Lid of a robot's swinging wheel gearbox, right side; 30,000 a year. Origin on the motor's axis at its flange, x toward the wheel axle, y down, z outward.

- Case: rim at z = 13, round the circles R15.3 at x = 0 and R21.5 at x = 55.95. Screws ST2.2 at (19, ±14.3) and (78.45, 0).
- Gear pins: 2 mm, at x = 14.25 and 33.15, ending at z = 15. Gears reach z = 12.6; the one at 33.15 is 31.4 across.
- Axle bush: 8 × 4 mm, x = 55.95, z = 10 to 14; up to 51 N. A tool must reach the axle's end from outside while the wheel is pressed on.
- Pivot: on the motor's axis, in an 8.3 mm seat from z = 18 to 20.
- Spring: hooks in at (-3, -27.8), pulls 15.5 N along the arm, in a slot from z = 12.3 to 15.7. The slot's end meets the lug's flank, 4 mm from its middle, and stops the arm when it has dropped 30°.
- A switch lever, whose tip ends at z = 7.5, is pushed from (-9.3, -18.9).
- Dust, hair, grease.

One piece has to close the gears, hold a bearing, form a pivot and carry a spring that never lets go. Glass-filled nylon creeps little under such a load, and moulding forms all of it at once.

The lid is 2 mm thick. Bosses over the two gear pins stop 0.2 mm short of the gears, and closed caps outside keep the pins from walking out. The bush sits in an 11.6 mm boss with 0.08 mm of press. Behind it a 3.2 mm hole lets an anvil back the axle.

The pivot is an 8 mm trunnion on an 11 mm shoulder, cored to 5 mm inside.

The spring's lug stands 12.7 mm proud of the lid's round end. It is at least 8 mm wide there, so 15.5 N bend it at 15.5 × 12.7 / 21.3 = 9 MPa. A 3.5 mm finger beside it reaches in to z = 4.5, which is 3 mm past the lever's tip.

The model, in CadQuery:

```python
"""Right arm cover."""

import math
import cadquery as cq

DRAFT = 0.6  # degrees, on the pin bosses, their caps, the finger and the pivot's core; the other walls are short and straight
WALL = 2
SMALL_CLEAR = 2.4


def polar(radius, angle):
    """A point at that radius, turned by that angle from +y toward +x."""
    return radius * math.sin(math.radians(angle)), radius * math.cos(math.radians(angle))


PINION, FIRST = (12, 0.5), (45, 0.5)
FIRST_PINION, SECOND = (12, 0.6), (51, 0.6)
SECOND_PINION, FINAL = (12, 0.8), (45, 0.8)
PIN_D = 2
BOX_DEPTH = 13


def apart(a, b):
    return (a[0] + b[0]) * a[1] / 2


STAGE = apart(PINION, FIRST)
WHEEL_D = 68
AXLE_D = 4
BUSH_SEAT = 7.92
WHEEL_PINS = (STAGE, STAGE + apart(FIRST_PINION, SECOND))
ARM_L = WHEEL_PINS[1] + apart(SECOND_PINION, FINAL)
ARM_HULL = [(0, 0, 15.3), (ARM_L, 0, 21.5)]
ARM_SCREWS = [(19, 14.3), (19, -14.3), (ARM_L + 22.5, 0)]
PIVOT_Z = 40
CASE_X = 119.5
ARM_SLOPE = math.asin((PIVOT_Z - WHEEL_D / 2) / ARM_L)
TRUNNION_D = 8
LUG_EYE, LUG_R, EYE_D = 28, 4, 2.4
LUG_FINGER, FINGER_AHEAD, FINGER_D = 21, 20, 3.5  # it trips the drop switch at 25 of the arm's 30 degrees, 2 mm before its stop
COLLAR_X = (97.5, 139.5)


def grown(height):
    return abs(height) * math.tan(math.radians(DRAFT))


def outline(circles, z):
    """A closed outline at z, wrapped round circles (x, y, r) that are listed counterclockwise."""
    count, normals = len(circles), []
    for k, (x, y, r) in enumerate(circles):
        next_x, next_y, next_r = circles[(k + 1) % count]
        run_x, run_y = next_x - x, next_y - y
        normals.append(math.atan2(run_y, run_x) - math.acos((r - next_r) / math.hypot(run_x, run_y)))

    def on(k, angle):
        x, y, r = circles[k % count]
        return x + r * math.cos(angle), y + r * math.sin(angle)

    path = cq.Workplane("XY", origin=(0, 0, z)).moveTo(*on(0, normals[-1]))
    for k, last in enumerate(normals):
        first = normals[k - 1]
        middle = first + (last - first) % math.tau / 2
        path = path.threePointArc(on(k, middle), on(k, last)).lineTo(*on(k + 1, last))
    return path.close()


def post(x, y, d, z0, z1, draft=1):
    """A round post or hole, d across at z0: draft 1 narrows on the way to z1, -1 widens."""
    cone = cq.Solid.makeCone(
        d / 2, d / 2 - draft * grown(z1 - z0), abs(z1 - z0), cq.Vector(x, y, z0), cq.Vector(0, 0, z1 - z0)
    )
    return cq.Workplane(obj=cone)


def level(z):
    return cq.Workplane("XY", origin=(0, 0, z))


up = lambda r, ahead=0: polar(-r, math.degrees(ARM_SLOPE) + ahead)
eye, finger = up(LUG_EYE), up(LUG_FINGER, FINGER_AHEAD)
top, shoulder = BOX_DEPTH + WALL, COLLAR_X[1] - WALL - 0.4 - CASE_X
pin_low, pin_hole = 12.8, PIN_D + 0.04

# The lid, which the gear pins locate, with its lug
cover = (
    outline([(0, 0, LUG_R), (*finger, FINGER_D), (*eye, LUG_R)], BOX_DEPTH).extrude(WALL)
    .union(outline(ARM_HULL, BOX_DEPTH).extrude(WALL))
    .union(level(BOX_DEPTH).pushPoints(ARM_SCREWS).circle(5 / 2).extrude(WALL))
)
for x in WHEEL_PINS:
    cover = cover.union(post(x, 0, 4.4, pin_low, BOX_DEPTH + 0.5, -1))
    cover = cover.union(post(x, 0, 4.4, top + 1.5, BOX_DEPTH + 1, -1))  # capped, so that no pin walks out

# Pivot, bush seat and finger
cover = (
    cover
    .union(level(top).circle(11 / 2).extrude(shoulder - top))
    .union(level(shoulder).circle(TRUNNION_D / 2).extrude(2.8))
    .union(level(10).center(ARM_L, 0).circle(11.6 / 2).extrude(BOX_DEPTH - 10))
    .union(post(*finger, FINGER_D, 4.5, BOX_DEPTH, -1))
)

# Holes
cover = (
    cover
    .cut(level(pin_low).pushPoints([(x, 0) for x in WHEEL_PINS]).circle(pin_hole / 2).extrude(top + 0.4 - pin_low))
    .cut(level(BOX_DEPTH).pushPoints(ARM_SCREWS).circle(SMALL_CLEAR / 2).extrude(WALL))
    .cut(post(0, 0, 5, BOX_DEPTH, shoulder + 1))
    .cut(level(10).center(ARM_L, 0).circle(BUSH_SEAT / 2).extrude(4))
    .cut(level(BOX_DEPTH).center(*eye).circle(EYE_D / 2).extrude(WALL))
    .cut(level(14).center(ARM_L, 0).circle((AXLE_D - 0.8) / 2).extrude(top - 14))  # an anvil backs the axle here while the wheel is pressed on
)

# The chamfers at the mouths of the pin holes and the bush seat
cover = cover.edges().filter(
    lambda e: e.geomType() == "CIRCLE"
    and e.Center().z < BOX_DEPTH - 0.1
    and min(abs(e.radius() - d / 2) for d in (pin_hole, BUSH_SEAT)) < 1e-3
).chamfer(0.3)

result = cover
```
